A wrist joint of a robot turns at up to 180°/s, and the 5 mm gap between its moving flange and its housing must be closed against dust and splashes by a ring that rubs on the flange, with a rubber ring of 71 mm bore and 4 mm width pressing it there with about 50 N. Measured from the flange's face, which is 75 mm across, screw washers stand inside a 68 mm circle, the housing's mouth is 71.6 mm across at 5 mm and narrows to 71.15 mm at 9.8 mm, and screw heads inside it begin at 9.85 mm and spread to 69.7 mm across. To reach the washers with a spanner, a technician must be able to push the ring 4 mm back; 9,000 a year.

The ring rubs dry for the arm's whole life, so it is PTFE filled with aromatic polyester, turned. A flange 1 mm thick lies on the moving face. With 50 N on about 650 mm² the pressure is 0.08 MPa at 0.11 m/s, a light duty for strength and heat, but not for wear. Plain PTFE loses about 0.0001 mm³ per newton and metre, so the flange would wear by 0.25 mm in some 80 hours at full speed if the 50 N stayed. But the rubber ring is squeezed by only 0.5 mm, so its force would fall as the flange wears, and half of it would be gone after some 110 hours. Plain PTFE thus wouldn't last the arm's life. With the polyester it wears about a hundred times more slowly and spares the aluminium flange, so half of the force is gone only after some 11,000 hours at full speed. If the joint turns at a quarter of full speed on average, that is 44,000 hours of work, against the 35,000 or so that such an arm is built for.

The 5 mm gap less this 1 mm leaves exactly the 4 mm that the rubber ring needs. A sleeve, 71 mm outside, carries that ring and reaches 0.8 mm into the housing's mouth, with 0.3 mm of air all round, so the ring stays centred.

The bore is 68.8 mm, which clears the washers by 0.4 mm on the radius. The sleeve ends 5.8 mm above the flange's face. Pushed back by 4 mm it stands at 9.8 mm, just short of the screw heads, so it can't be any longer.

The part in build123d (millimetres):

```python
"""Small slide ring, of PTFE filled with aromatic polyester. The moving flange's face, from which the brief measures, is at z = 2."""

import math
from types import SimpleNamespace as Sizes
from build123d import *

FOOT = 7
FLANGE_RIM = 2
RING_WIDTH = 4
RING_LAP = 0.8
SMALL = Sizes(
    name="Small", r=37.5, port_z=47.3, port_x=47.35, rim_z=72, wall=2.5,
    cap=[(0.5, 36.6, 93, 0.04), (0.6, 36.2, 100.6, 0), (1, 27, 102.4, 0)], crown=104.5, cap_wall=2, label=(28, 78),
    screw=3, bolt_r=31, places=10, twist=15, spigot_r=35.5, keyhole=6.8, hub_r=27, bolt=14, crest_r=36.5, ring_neck=0.5,
    # size 14 strain wave gear
    gear_z=5, spline_top=11.5, race_z=13.5, hat_z=26, gear_top=28.5, pitch_r=18, spline_r=25, race_r=27, gear_r=35,
    spline_bolt_r=22, gear_bolt_r=32, gear_bolts=8, spline_bolts=8, spline_bolt=20, gear_bolt=20, gear_head="ISO7380", counterbore=6,
    # motor, shaft and cable tube
    stator_r=25, stator_z=32.5, stator_top=50.5, end_turn=3.5, gap_r=15, deck=54.5, lead_r=19.3, lead_slot=(9.6, 5.6),
    front=(6802, 15, 24, 5), rear=(6803, 17, 26, 5), steady=(6700, 10, 15, 4), front_z=-0.5, seal=(18, 24),
    rear_boss=Sizes(r=15.2, length=3), snap_ring=Sizes(groove=26.8, width=1.75, thick=1.2), wave=Sizes(width=2.4, strip=0.35, free=1.7, newtons=60),
    shaft_bore=11, cam_d=17, cam_flats=15.4, cam_top=12.5, collar_d=22, rotor_d=19, tail_d=15, tube=(10, 7), nose=5,
    # brake, encoders and board
    brake=(28.5, 90), lobe=8.4, arm_width=5, arm_root=4, shim_d=21, clutch_d=21, disc_spring=Sizes(strip=0.3, free=0.8, pair=0.95, newtons=65), circlip=(14.3, 1),
    magnet_d=30, sensor_r=11.2, disc_r=19, head_angle=-120, plate_r=23.5, board_r=31.3, plug_r=27, riser_r=32.8,
    post_r=29, posts=(60, 180, 300), pad=(16, 5, 26), power_d=1.7, phase_d=1.3, loop=42, lead_angle=13, risers=(-5, -2, -8, -11),
    plugs=[("J1", "Power plug", -1), ("J2", "Power plug", 19),
           ("J3", "Bus plug", -43), ("J4", "Bus plug", -30), ("J5", "Small motor plug", 39), ("J6", "Encoder plug", -120)],
    rated=11, peak=28)


def contour(profile):
    """Corners (r, z), (r, z, chamfer) or (r, z, -radius) as points (r, z, radius of the arc that ends there; + is clockwise)."""
    points = []
    for k, (r, z, *edge) in enumerate(profile):
        if not edge:
            points.append((r, z, 0))
            continue
        here = Vector(r, z)
        back, on = ((Vector(*profile[n % len(profile)][:2]) - here).normalized() for n in (k - 1, k + 1))
        leg = edge[0] if edge[0] > 0 else -edge[0] / math.tan(math.radians(back.get_angle(on)) / 2)
        start, end = here + back * leg, here + on * leg
        points += [(start.X, start.Y, 0), (end.X, end.Y, 0 if edge[0] > 0 else math.copysign(edge[0], back.cross(on).Z))]
    return points


def slide_ring_profile(s):
    """Its sleeve can go back into the housing by the flat ring's whole width before it meets the gear screws."""
    low, step, top = FLANGE_RIM, FOOT - RING_WIDTH, FOOT + RING_LAP
    return [(s.spigot_r - 1.1, low), (s.r, low), (s.r, step), (s.spigot_r, step), (s.spigot_r, top, 0.3), (s.spigot_r - 1.1, top)]


profile = slide_ring_profile(SMALL)

points = contour(profile)
with BuildPart() as part:
    with BuildSketch(Plane.XZ):
        with BuildLine():
            for start, end in zip(points[-1:] + points, points):
                if end[2]:
                    RadiusArc(start[:2], end[:2], end[2])
                else:
                    Line(start[:2], end[:2])
        make_face()
    revolve(axis=Axis.Z)

result = part.part
```
